Copper lines, 9.525 mm outside and 7.9 mm inside, join steel vessels and the sump of a helium compressor. We need one connecting piece for all seven places, 14,000 a year.

Distances are outward from the vessel's wall:

- The wall has a 19.05 mm round hole. Walls are curved and 2.6 to 4.76 mm thick.
- The copper line ends 7 mm out and needs 8 mm of overlap for brazing.
- At two places a second tube, 7.938 mm outside, comes from within the vessel and ends 5 mm out. It must be held and sealed there too.
- The next connection can be 50 mm away.

Helium and warm oil pass through at up to 29.6 bar. The joints must stay tight for the machine's life.

Two tubes meet in this piece from opposite ends, and they set its inside. The outer socket is 9.625 mm wide and 8 mm deep, which gives the copper line 0.1 mm of play for the braze. Behind it the bore is 8 mm. That doesn't narrow the line, leaves a shoulder for it to stop on, and fits the 7.938 mm inner tube closely enough to braze. The inner tube is gripped over 8 mm, spigot included.

The body is 15 mm long: 8 for the socket, 5 for the inner tube and 2 between their ends. A 3 mm spigot, 18.95 mm in diameter, centres it in the vessel's hole for welding.

S235 welds to the vessels and takes silver braze. All surfaces are round, so it is turned from 22.225 mm bright bar, whose outside stays as it is. At 29.6 bar the line is pushed out with 2.96 × π/4 × 9.6² = 214 N, little for 240 mm² of braze.

CAD program (CadQuery, mm):

```python
"""Oil boss."""

import cadquery as cq

SLIP = 0.1  # in sockets and laps that are brazed or welded
BOSS_D = 22.225
BOSS_L = 15
SPIGOT_HOLE = 19.05
SPIGOT_L = 3
SOCKET = 8
SPIGOT_D = SPIGOT_HOLE - SLIP
OIL_D = 9.525


result = (
    cq.Workplane("XY")
    .circle(BOSS_D / 2)
    .extrude(BOSS_L)
    .faces(">Z")
    .edges()
    .chamfer(1)
    .faces("<Z")
    .workplane()
    .circle(SPIGOT_D / 2)
    .extrude(SPIGOT_L)
    .faces(">Z")
    .workplane()
    .cboreHole(round(OIL_D - 2), OIL_D + SLIP, SOCKET)
)
```
